Background: in a film slitter, rollers 2160 long are carried between pairs of swinging arms. This standing axle carries one roller on two ball bearings and also ties its two arms together.

Requirements, from the middle of the axle:
- Bearings: bore 40, 18 wide, outer faces at ±1080. Their outer rings are pressed into the roller; their inner rings must be free to move endwise.
- The roller may grow up to 0.8 longer than the axle as it warms.
- Arms: flat inner faces at ±1090, each with a 13.5 hole on the axle's axis.
- Load: up to 2 kN at each bearing, always from one side.
- The roller turns at up to 930 rpm (15.5 Hz); the axle must not resonate there.
- Inside the roller there is a clear bore of at least 70.
- Dry hall, 10 to 40 °C.
- Quantity: 150 a year.

The load stands still on the inner rings, so they can be a sliding fit. The axle is 39.98 across between the circlip grooves and 39.95 outside them. The grooves start at ±1080.5, which gives 1.0 of end play for 0.8 of growth.

Strength is no issue: 2 kN acting 19 from the arm bends the axle by at most 38 N m, which would be only 7 N/mm² even at the 37.5 grooves.

Resonance matters more. With ends free to tilt, a 40 bar 2180 long would ring near 17 Hz, too close to 15.5. So the end faces are square, and an M12 thread 30 deep in each pulls them flat against the arms. Fully clamped ends would raise the figure towards 39 Hz.

C45 bar, turned between steadies because it is so slender.

The part in OpenSCAD (millimetres):

```openscad
// Arm axle.

$fn = 96;

RUN = 0.05;
END_PLAY = 0.5;  // at each end of the roller, whose aluminium tube may so grow by 40 K
SLIDE = 0.02;  // under size (g6) of a standing axle, on which the inner rings float
SHAFT_CLIP = [37.5, 1.85];  // DIN 471: groove, its width
AXLE_D = 40;
ROLLER_FACE = 2160;
SWING_ARM_X = 1090;

half = SWING_ARM_X;
face = ROLLER_FACE;
screw = 12;
edge = 1;  // chamfer at both ends
eps = 0.01;

seats = face / 2 + END_PLAY;
seat_r = (AXLE_D - SLIDE) / 2;
end_r = (AXLE_D - RUN) / 2;

// (r, z) points, to revolve about z
module stepped() {
    polygon([
        [0, -half],
        [end_r - edge, -half],
        [end_r, -half + edge],
        [end_r, -seats],
        [seat_r, -seats],  // shaft seat 6208
        [seat_r, seats],
        [end_r, seats],
        [end_r, half - edge],
        [end_r - edge, half],
        [0, half]
    ]);
}

module clip_groove() {
    translate([SHAFT_CLIP[0] / 2, seats])
        square([(AXLE_D - SHAFT_CLIP[0]) / 2 + eps, SHAFT_CLIP[1]]);
}

module drill() {
    translate([-eps, half - 2.5 * screw])
        square([screw / 2 + eps, 2.5 * screw + eps]);
}

rotate_extrude()
    difference() {
        stepped();
        for (side = [0, 1])
            mirror([0, side]) {
                clip_groove();
                drill();
            }
    }
```
